Free-running wheel for a pool floor robot, without its tyre and bush. Take z from the inner face, outward.

The tyre is elastic: its inner face lies at z 2 against a stop, its outer at z 29.5, and its free bore narrows from 106 to 105.2 mm. It wants about 2% of stretch. A bush is pressed in from the inner side. Its shank narrows from 14.55 mm at z 0 to 14.08 at z 22.4, then a barb of 14.7 mm springs out, and it ends at z 24. A hub cap of 28 mm, with a 29 mm bead at z 26.5, stands on z 24 and must snap in, yet come out with a screwdriver. Under it is a 16 mm washer with a screw head reaching z 28.

Set down full of water, the robot puts up to 80 N on one wheel. Chlorinated water and sun, 80,000 wheels a year.

Polypropylene doesn't mind chlorine, but the sun makes plain grades brittle, so it must be a UV-stabilised one. At 80,000 a year the wheel should drop out of a plain two-part mould with no slides. So it is a cup: a face and rim 2.4 mm thick, open at the back.

The face is crowned by 3.3 mm and backed by nine 1.1 mm ribs, which carry the load from the hub to the rim. It has four shallow fin-shaped hollows. The rim narrows from 108.4 to 107.6 mm, so the tyre is stretched by about 2% all across, and a 2 mm flange stops it.

The bore is 0.08 mm under the bush and opens to 15 mm at z 22.4, where the barb catches. Three lugs, 6 mm wide, reach in to a radius of 14.1 mm and hold the cap's bead at 14.5. Openings in the hub's floor let posts of the mould reach up and form the lugs' undersides. That settles the number of ribs: with eight, and one lug midway between two of them, the other two openings would lie across a rib, at 135 and 270 degrees, and those ribs would lock the posts in. With nine, 40 degrees apart, each lug is midway between two ribs, and the posts pass them with 1.1 mm to spare.

The model, in build123d:

```python
"""Wheel."""

import math
from functools import cache
from build123d import *

PIN_DRAFT = 0.6  # on core pins, bores and what fits them
WHEEL_W = 30
DISC_R, DISC_CROWN, WHEEL_WALL = 54, 3.3, 2.4
WHEEL_FLANGE = 2
WHEEL_RIBS = 9  # a multiple of the lugs, so that no rib lies under a lug's opening and locks the mould
FINS, FIN_FLOOR = 4, 29.4
FIN = [(26, 44), (26, 18), (20.5, -7), (36, -1.5), (50.5, 11)]  # rim, back, tip, belly, rim
HUB_CAP_R, HUB_FLOOR, HUB_BEAD_Z = 14, 24, 26.5
HUB_BEAD = 0.5
HUB_LUGS = 3
HUB_LUG_W = 6
HUB_CUP_R = HUB_CAP_R + HUB_BEAD + 0.1
BUSH_D = 14
BUSH_BARB_Z = 22.4


def polygon(plane, *points):
    with BuildSketch(plane) as sketch:
        Polygon(*points, align=None)
    return sketch.sketch


def disc(plane, radius, at=(0, 0)):
    with BuildSketch(plane) as sketch:
        with Locations(at):
            Circle(radius)
    return sketch.sketch


def oblong(plane, length, width, radius=0, at=(0, 0)):
    with BuildSketch(plane) as sketch:
        with Locations(at):
            RectangleRounded(length, width, radius) if radius else Rectangle(length, width)
    return sketch.sketch


def level(z):
    return Plane.XY.offset(z)


def disc_height(r):
    """The wheel's face is the cap of a sphere."""
    sphere = ((DISC_R - 1.5) ** 2 + DISC_CROWN**2) / (2 * DISC_CROWN)
    return WHEEL_W + DISC_CROWN - sphere + math.sqrt(sphere**2 - r**2)


def fins(z, grow=0):
    with BuildSketch() as fin:
        with BuildLine():
            ThreePointArc(*FIN[:3])
            ThreePointArc(*FIN[2:])
            RadiusArc(FIN[-1], FIN[0], -DISC_R + 3)
        make_face()
        if grow:
            offset(amount=grow)
        else:
            fillet(fin.vertices().sort_by(Axis.Y)[0], 1.2)
    with BuildSketch(level(z)) as pattern:
        with PolarLocations(0, FINS):
            add(fin.sketch)
    return pattern.sketch


@cache
def wheel_room():
    """The hollow back of a wheel and its bore, less its ribs"""
    hub, cup, rim, floor = BUSH_D / 2 + 2.2, HUB_CUP_R + WHEEL_WALL, DISC_R - WHEEL_WALL - 0.1, HUB_FLOOR - WHEEL_WALL
    under = lambda r: (r, disc_height(r) - WHEEL_WALL)
    with BuildPart() as room:
        with BuildSketch(Plane.XZ):
            with BuildLine():
                ThreePointArc(under(cup), under(35), under(rim - 0.2))
                Polyline(under(rim - 0.2), (rim + 0.3, -1), (hub, -1), (hub + 0.4, floor), (cup - 0.2, floor), under(cup))
            make_face()
        revolve(axis=Axis.Z)
        extrude(fins(FIN_FLOOR - 2, 2), amount=6, mode=Mode.SUBTRACT)
        for k in range(WHEEL_RIBS):
            extrude(Rot(0, 0, 360 * k / WHEEL_RIBS) * oblong(level(14), DISC_R - 6, 1.1, at=(DISC_R / 2 + 5, 0)), amount=19, taper=-0.6, mode=Mode.SUBTRACT)
        extrude(disc(level(BUSH_BARB_Z), BUSH_D / 2), amount=-BUSH_BARB_Z - 1, taper=-PIN_DRAFT)
    return room.part


def hub_segments(width, *section):
    """That section, swept round the hub over the width of each lug."""
    angle = math.degrees(width / HUB_CUP_R)
    with BuildPart() as segments:
        for k in range(HUB_LUGS):
            revolve(Rot(0, 0, 360 * k / HUB_LUGS + 180 / WHEEL_RIBS - angle / 2) * polygon(Plane.XZ, *section), Axis.Z, angle)
    return segments.part


def hub_windows():
    """The openings in the hub's floor through which the undersides of the lugs are moulded"""
    floor, crest, inner = HUB_FLOOR - WHEEL_WALL, HUB_BEAD_Z + 0.2 + HUB_BEAD, HUB_CAP_R - 1.7
    return hub_segments(HUB_LUG_W, (inner, floor), (HUB_CUP_R + 0.1, floor), (HUB_CUP_R, HUB_BEAD_Z + 0.2), (HUB_CAP_R + 0.1, crest), (inner + 0.3, crest))


@cache
def wheel_skin():
    cup, edge, over = HUB_CUP_R, DISC_R - 1.5, lambda r: (r, disc_height(r))
    with BuildPart() as skin:
        with BuildSketch(Plane.XZ):
            with BuildLine():
                ThreePointArc(over(cup + 0.7), over(35), over(edge))
                RadiusArc(over(edge), (DISC_R - 0.2, WHEEL_W - 1.4), 1.5)
                Polyline((DISC_R - 0.2, WHEEL_W - 1.4), (DISC_R + 0.2, WHEEL_FLANGE), (DISC_R + 2.5, WHEEL_FLANGE), (DISC_R + 2.5, 0), (0, 0), (0, BUSH_BARB_Z),
                         (BUSH_D / 2 + 0.5, BUSH_BARB_Z), (BUSH_D / 2 + 0.55, HUB_FLOOR), (cup - 0.05, HUB_FLOOR), (cup + 0.1, WHEEL_W + 2.3), over(cup + 0.7))
            make_face()
        revolve(axis=Axis.Z)
        extrude(fins(FIN_FLOOR), amount=5, mode=Mode.SUBTRACT)
        lug = HUB_CAP_R + 0.1  # lugs for the hub cap's bead
        add(hub_segments(HUB_LUG_W, (lug, HUB_FLOOR - 1), (cup + 1, HUB_FLOOR - 1), (cup + 1, HUB_BEAD_Z + 3), (cup + 0.1, HUB_BEAD_Z + 3), (lug, HUB_BEAD_Z + 1.1)))
    return skin.part


@cache
def make_wheel():
    with BuildPart() as wheel:
        add(wheel_skin())
        add([wheel_room(), hub_windows()], mode=Mode.SUBTRACT)
    return wheel.part


result = make_wheel()
```
